Each side of a floor robot's bumper needs a lever that pushes it forward and reports a knock; 100,000 a year. The right side is given here, the left is its mirror image.

Datum: the axis of a fixed upright post, 5.0 mm thick, with 6.4 mm between its shoulders. x points outboard, y aft.
- The bumper's inner wall is an arc of radius 152.2 mm about (-24, 134). It moves 4 mm aft.
- A coil spring, 5 mm outside and 4.1 mm inside, stands on a seat at (22, 16.7). It pushes forward with 2.3 N at a length of 13.7 mm and gains 0.54 N per mm.
- A light beam crosses a slot at (44, 14.5). The slot is open toward the bumper and 4.3 mm wide in x. The beam must break after about 1.2 mm of bumper travel.

Dry, dusty, many thousand knocks.

Acetal slides well on the post and on the bumper without grease, and injection moulding forms hub, arm and flag in one shot. The mould parts at mid height and the lever is the same either way up, so one piece serves both sides.

The hub is bored 5.3 mm for the 5 mm post and is 6 mm high, 0.4 mm less than its room. A round tip of 4 mm radius, 43 mm out, rolls and slides on the bumper's wall. A 3.6 mm peg centres the spring.

At full travel the spring gives about 3.4 N. The arm, 3 mm thick and 6 mm high, then bends at 37 N mm / 9 mm³ = 4 MPa.

A flag 1.4 mm thick stops 1.2 mm short of the beam. It starts 0.6 mm outboard of the slot's middle, because it swings inboard as the lever turns, and so stays clear of both sides.

CAD program (CadQuery, mm):

```python
"""Bumper lever. The same either way up, so that one piece serves both sides."""

from math import radians, sqrt, tan
import cadquery as cq

DRAFT = 0.55
BUMPER_R = 155
STRIP_TOP = 19.7
BUMPER_WALL = 3
LEVER_AT, LEVER_Z, LEVER_T, LEVER_TIP_Y, LEVER_TIP_R = (24, -134), 38, 6, -132, 4
LEVER_SPRING_X = 46
FLAG_X = 68
FORK_Y = -119.5
FLAG_GAP, FLAG_SHIFT = 1.2, 0.6  # the flag cuts the beam after 1.2 of the bumper's travel
LEAN = tan(radians(DRAFT))


def rect(x0, x1, y0, y1):
    """A bar from the middle plane to both faces; its sides lean in by the draft."""
    return (
        cq.Workplane("XY")
        .moveTo((x0 + x1) / 2, (y0 + y1) / 2)
        .rect(abs(x1 - x0), abs(y1 - y0))
        .extrude(half, both=True, taper=DRAFT)
    )


def disc(d, place=(0, 0), draft=DRAFT):
    return cq.Workplane("XY").moveTo(*place).circle(d / 2).extrude(half, both=True, taper=draft)


def bumper_inside(z):
    return BUMPER_R - BUMPER_WALL + (z - STRIP_TOP) * LEAN


LEVER_TIP = (sqrt((bumper_inside(LEVER_Z + LEVER_T / 2) - LEVER_TIP_R) ** 2 - LEVER_TIP_Y**2) - LEVER_AT[0], LEVER_TIP_Y - LEVER_AT[1])

spring_x, flag_x, half = LEVER_SPRING_X - LEVER_AT[0], FLAG_X + FLAG_SHIFT - LEVER_AT[0], LEVER_T / 2
spring_peg = cq.Workplane("ZX", origin=(spring_x, 2, 0)).circle(3.6 / 2).extrude(4, taper=3)

result = (
    disc(9)
    .union(rect(0, LEVER_TIP[0] - 2, 0, 3))
    .union(disc(2 * LEVER_TIP_R, LEVER_TIP))
    .union(rect(flag_x - 0.7, flag_x + 0.7, 2, FORK_Y - FLAG_GAP - LEVER_AT[1]))
    .cut(disc(5.3, draft=-DRAFT))
    .cut(disc(4, LEVER_TIP, draft=-DRAFT))
    .union(spring_peg)
)
```
